- A heavy camera lens hangs from an upright mount that stands on a horizontal sole plate. One of these on each side holds the mount square to the sole.
- Datum: lens's rear face as x = 0, pointing back; sole's underside as z = 0.
- Mount: x = 0 to 12, up to z = 316. Side threads M5 at x = 6, z = 39, 159, 299; 5 mm dowel at z = 99.
- Sole: z = 0 to 12, back to x = 88. Side threads M5 at x = 36, 76, z = 6; dowel at x = 56. Dowels stand out 5 mm.
- Accessory table between the pair: M4 at x = 22, 45, z = 78.
- On one side, a 20 mm bar 146 mm long is held by an M8 screw at x = 50, z = 24, with 200 N at its end.
- The lens is wider than the mount, so nothing may pass x = 0 forward.
- Lens moment: 66 N·m per side, tipping forward.
- 300 a year, handled by operators.

This is a gusset: deep where the moment enters the sole, slim at the top. All its joints are holes through a flat plate, so I cut it by laser from 8 mm 6061-T6, then drill and ream it.

The foot is 87.5 mm long, the full depth of the sole less 0.5 mm at the front. Above it the rear edge slopes in to x = 60 at z = 44 and x = 36 at the top. Through the mount's dowel hole, at z = 99, the section modulus is about 3,000 mm³, so 66 N·m gives 22 MPa.

The mount tips about its front foot, and the line through the two dowels passes 46 mm behind it. Each dowel takes 66 / 0.046 = 1.4 kN, or 73 MPa in shear. Reamed 5.02 mm holes leave that to the dowels, and the M5 screws only clamp.

The bar bends the plate sideways: 200 N × 0.15 m over the 76 mm left beside its hole gives about 37 MPa.

Both sides have the bar's hole, so one piece serves left and right.

The front edge stands back at x = 0.5. At x = 0 it would have nothing left for the laser's tolerance of about 0.2 mm: a plate cut that much proud passes the limit and holds the lens off the mount.

Operators would cut their hands on sharp outer edges, so I bevel these by 0.5 mm all round, on both faces. The two front corners are rounded by 2 mm, as the bevel alone would leave them sharp across the plate's thickness.

The part in FreeCAD (millimetres):

```python
"""Cheek."""

import FreeCAD as App
import Part
from FreeCAD import Vector

FIT = 0.02                          # play of a dowel, added to its hole
CLEAR = {3: 3.4, 4: 4.5, 5: 5.5, 6: 6.6, 8: 9, 10: 11}
DOWEL_D = 5
RAIL_H = 30
RAIL_Z = 1056
LENS_BACK = 262
MOUNT_T = 12
MOUNT_TOP = 1402
CHEEK_T = 8
CHEEK_SETBACK = 0.5                 # keeps the laser-cut front edge off the lens
CHEEK_BEVEL = 0.5                   # on the outer edges, for the operators' hands
SOLE_Z, SOLE_END = RAIL_Z + RAIL_H, 350
SOLE_SIDE_X = (298, 338)
MOUNT_SIDE_Z = (1125, 1245, 1385)
SOLE_DOWEL_X, MOUNT_DOWEL_Z = 318, 1185                         # two dowels in each cheek take the lens's moment
TABLE_Z = 1160
TABLE_T = 8
TABLE_SCREW_X = (284, 307)
ROD_AT = (312, 1110)


def sink(shape, places, d, depth):
    return shape.cut([Part.makeCylinder(d / 2, depth, Vector(x, y, 0)) for x, y in places])


MOUNT_MID, SOLE_MID = LENS_BACK + MOUNT_T / 2, SOLE_Z + MOUNT_T / 2
CHEEK_HOLES = [*[(MOUNT_MID, z) for z in MOUNT_SIDE_Z], *[(x, SOLE_MID) for x in SOLE_SIDE_X]]
CHEEK_DOWELS = [(SOLE_DOWEL_X, SOLE_MID), (MOUNT_MID, MOUNT_DOWEL_Z)]
TABLE_HOLES = [(x, TABLE_Z + TABLE_T / 2) for x in TABLE_SCREW_X]


def make_cheek():
    """Drawn flat, x along the lens and y up from the floor; the brief's datum lies at x = 262, y = 1086."""
    front = LENS_BACK + CHEEK_SETBACK
    corners = [(front, SOLE_Z, 2), (SOLE_END, SOLE_Z, 2), (SOLE_END, SOLE_Z + 22, 6), (322, SOLE_Z + 44, 20), (298, MOUNT_TOP, 8), (front, MOUNT_TOP, 2)]
    points = [Vector(x, y, 0) for x, y, r in corners]
    cheek = Part.Face(Part.makePolygon(points + points[:1])).extrude(Vector(0, 0, CHEEK_T))
    for x, y, r in corners:
        middle = Vector(x, y, CHEEK_T / 2)
        cheek = cheek.makeFillet(r, [e for e in cheek.Edges if e.CenterOfMass.distanceToPoint(middle) < 0.001])
    for z in (0, CHEEK_T):                                      # the lower and the upper face, before the holes
        cheek = cheek.makeChamfer(CHEEK_BEVEL, [e for e in cheek.Edges if abs(e.CenterOfMass.z - z) < 0.001])
    cheek = sink(cheek, CHEEK_HOLES, CLEAR[5], CHEEK_T)
    cheek = sink(cheek, CHEEK_DOWELS, DOWEL_D + FIT, CHEEK_T)
    cheek = sink(cheek, TABLE_HOLES, CLEAR[4], CHEEK_T)
    cheek = sink(cheek, [ROD_AT], CLEAR[8], CHEEK_T)
    return cheek


result = make_cheek()
Part.show(result)
```
